A robot's front cover is a thin ABS half shell that slides on from the front. At its waist something must hold it to the frame without a screw. Datum: the shell's vertical axis.

- Shell inside: half an oval, 126 mm deep and 130 mm to each side. From about 46 mm ahead of the axis back to the shell's rear edge, each side steps out by 4 mm. The part is bonded in there.
- Two frame posts, 20 x 20 mm, centred 59 ahead and 50 to each side. Their edges are rounded by 1.5 mm, and a slot 6.2 mm wide runs down the middle of each side.
- Pushed home, the cover must catch on both posts, with under 1 mm of play fore and aft.
- A fitter frees it by hand from the open back, between the posts.
- A plate lies above; the part has 6.5 mm of height at most.
- A pull from the front must not release it.
- Indoors, opened often. 300 a year.

Two hooks and the arc that stiffens the shell can all lie in one plane, so a router cuts the whole part from 5 mm ABS sheet, with a 2 mm cutter for the catches' corners. A laser would melt ABS this thick and give off poisonous fumes. The same plastic as the shell makes a sound bond.

The arc follows the oval of the shell's inside with a 0.1 mm glue gap and runs in to a radius of 94 mm. Where the shell steps out, the last 47 mm or so at each end stand about 4 mm clear; about 300 mm is bonded. From it a hook passes along the inner side of each post and catches behind it with a square face, so that pulling doesn't spread it. To go in, the tip bends 3.2 mm over about 46 mm of length. With a 6 mm root that strains the plastic by 1.5 x 6 x 3.2 / 46² = 1.4 %, which ABS should stand repeatedly. For this a round-ended slit, 4 mm wide, runs about 10 mm into the arc on both sides of each hook. Without the slits the hook would bend over 38 mm only, at 2.0 %, and the strain would run higher still at the root's sharp corners. The tips run 14 mm past the catch, so fingers can pinch them together from behind.

A block in front of each post stops the cover going too far. Hook and block leave 0.6 mm of play.

The barbs rise 3.5 mm, so that 3.2 mm stands behind each post. The posts' rounded edges leave 1.7 mm of that on a flat face, and 1.4 mm when the cover sits 0.3 mm to one side. Barbs of 2.5 mm would keep only 0.7 and 0.4 mm there.

The slots in the posts' inner sides are still open, and so the cover can't be freed by hand yet. On the way out each barb drops 1.9 mm into its post's slot and catches there square, when the tips stand only 1 mm behind the posts, too short to pinch. So the frame's designer is asked to close that slot flush on both posts before the part is made, with a plastic cover strip for 6 mm slots over the 30 mm below the plate.

The model, in CadQuery:

```python
"""Front waist rib."""

import cadquery as cq

BAND_R = 207.5
BODY_RIB_T = 5
WAIST_RIB_R = 94
WAIST_RIB_DEEP, WAIST_RIB_WIDE = 125.59, 129.981  # half sizes of the oval that just fits the body
WAIST_BARB, WAIST_PLAY = 3.5, 0.3  # height of a hook's barb, and play beside a post
WAIST_SLIT = 4  # width of the slits beside a hook's root
HOOK_W = 6
AXIS_X = -14
POST, POST_Y = 20, 50  # 20 x 20 profile with 6 mm slots
POST_X = AXIS_X - 45


def rib_outline():
    """Half a ring toward -x that just fits the body."""
    half = (
        cq.Workplane("XY")
        .box(BAND_R, 2 * BAND_R, BODY_RIB_T, centered=(False, True, False))
        .translate((-0.3 - BAND_R, 0, 0))
    )
    return (
        cq.Workplane("XY")
        .ellipse(WAIST_RIB_DEEP, WAIST_RIB_WIDE)
        .circle(WAIST_RIB_R)
        .extrude(BODY_RIB_T)
        .intersect(half)
    )


TONGUE_Y = POST_Y - POST / 2 - WAIST_PLAY


def make_front_waist_rib():
    catch, y = POST_X + POST / 2 + 0.05, TONGUE_Y
    rib = rib_outline()
    for side in (-1, 1):  # a hook catches square behind each front post, and is pinched free from the open back; a stop stands before the post
        hook = [
            (-WAIST_RIB_R, y - HOOK_W),
            (8 - WAIST_RIB_R, y - HOOK_W),
            (catch + 14, y - HOOK_W + 1),
            (catch + 14, y - 2),
            (catch + 2, y + WAIST_BARB),
            (catch, y + WAIST_BARB),
            (catch, y),
            (-WAIST_RIB_R, y),
        ]
        stop = [
            (-WAIST_RIB_R, y + 5),
            (catch - POST - 2 * WAIST_PLAY, y + 5),
            (catch - POST - 2 * WAIST_PLAY, y + POST),
            (-WAIST_RIB_R, y + POST),
        ]
        for points in (hook, stop):
            rib = rib.union(
                cq.Workplane("XY")
                .polyline([(px, side * py) for px, py in points])
                .close()
                .extrude(BODY_RIB_T)
            )
        # slits into the arc lengthen and round the hook's root
        slits = (
            cq.Workplane("XY")
            .pushPoints([(6 - WAIST_RIB_R, side * middle) for middle in (y + WAIST_SLIT / 2, y - HOOK_W - WAIST_SLIT / 2)])
            .slot2D(14 + WAIST_SLIT, WAIST_SLIT)
            .extrude(BODY_RIB_T)
        )
        rib = rib.cut(slits)
    return rib


result = make_front_waist_rib()
```
